- Job: keeps grease in and grit out of a ball joint on a car's wiper linkage, just under the cowl.
- Datum: the centre of the ball. "Down" is toward the steel arm that carries it.
- Upper neighbour: a plastic socket. Its flat underside is 1.3 mm down and 24.6 mm across. From it a round lip, 17.4 mm outside, reaches to 4.5 mm down.
- Lower neighbour: a round steel collar, 16 mm across, from 10 to 12 mm down. It stands on the arm's face at 12 mm.
- Motion: the socket tilts up to 15° and turns fully round the pin, once per wipe on one of the two joints.
- Room: 30 mm across.
- Temperature -40 to 80 °C, with ozone, salt water and mineral grease.
- Two joints per car, so 400,000 a year.

Grease and ozone together point to chloroprene rubber. The shape is a short bellows, 10 mm high and 26.5 mm across, with a waist of about 25 mm and a wall of about 1.2 mm there, so it folds easily when the socket tilts.

The top has a 16.5 mm bore that stretches 0.9 mm over the socket's lip and holds 2.6 mm of its height. That end stays put on the socket.

The bottom ends in a single lip, 1 mm thick and 14.2 mm in bore. It stretches 1.8 mm over the steel collar and wipes round it as the joint turns, so the turning happens on smooth metal.

Both grips come from stretch alone, with no clips to fit or lose. The boot is pressed in halves that part through its axis and is pulled off its core, which the soft wall allows. At full tilt one side is squeezed against the arm; wear there needs a test.

CAD program (OpenSCAD, mm):

```openscad
// Boot, drawn free. z = 0 lies 1.5 mm above the ball's centre, and down is -z.

$fn = 96;

BALL_H = 12;
BALL_COLLAR = 16;
BALL_DROP = 1.5;
SOCKET_T = 2.8;
LIP_R = 8.7;
LIP_LOW = -6;
BOOT_R = 13.8;
BOOT_WAIST_R = 12.2;
BOOT_WALL = 1;
BOOT_SEAT_R = LIP_R - 0.45;
BOOT_LIP_R = BALL_COLLAR / 2 - 0.9;

function xy(c) = [c[0], c[1]];
function unit(v) = v / norm(v);

// The arc of radius r that rounds corner p between its neighbours a and b.
function arc(a, p, b, r) =
    let (
        u = unit(a - p),
        v = unit(b - p),
        half = acos(u * v) / 2,
        centre = p + unit(u + v) * r / sin(half),
        start = p + u * r / tan(half) - centre,
        from = atan2(start[1], start[0]),
        sweep = (180 - 2 * half) * sign(cross(v, u)),
        steps = max(2, ceil($fn * abs(sweep) / 360))
    )
    [for (i = [0 : steps]) centre + r * [cos(from + sweep * i / steps), sin(from + sweep * i / steps)]];

// The face through corners [x, y] or [x, y, radius].
module outline(corners) {
    n = len(corners);
    polygon([
        for (i = [0 : n - 1])
            let (c = corners[i])
            each len(c) == 3
                ? arc(xy(corners[(i + n - 1) % n]), xy(c), xy(corners[(i + 1) % n]), c[2])
                : [c]
    ]);
}

// The solid of revolution about z of corners [radius, height].
module turned(profile) {
    rotate_extrude() outline(profile);
}

top = -SOCKET_T;
lip = -BALL_DROP - BALL_H + 0.7;
low = lip + 1;
waist = (top + lip + 1) / 2;
outside = [
    [BOOT_SEAT_R, top],
    [BOOT_R, top, 1.5],
    [BOOT_WAIST_R, waist, 4],
    [BOOT_R, low, 1.5],
    [BOOT_LIP_R, lip]
];
inside = [
    [BOOT_LIP_R, lip + BOOT_WALL],
    [BOOT_R - 1.5, low + 0.9, 0.4],
    [BOOT_WAIST_R - BOOT_WALL, waist],
    [BOOT_WAIST_R - 0.6, LIP_LOW + 0.6, 0.5],
    [BOOT_SEAT_R, LIP_LOW + 0.6]
];

turned(concat(outside, inside));
```
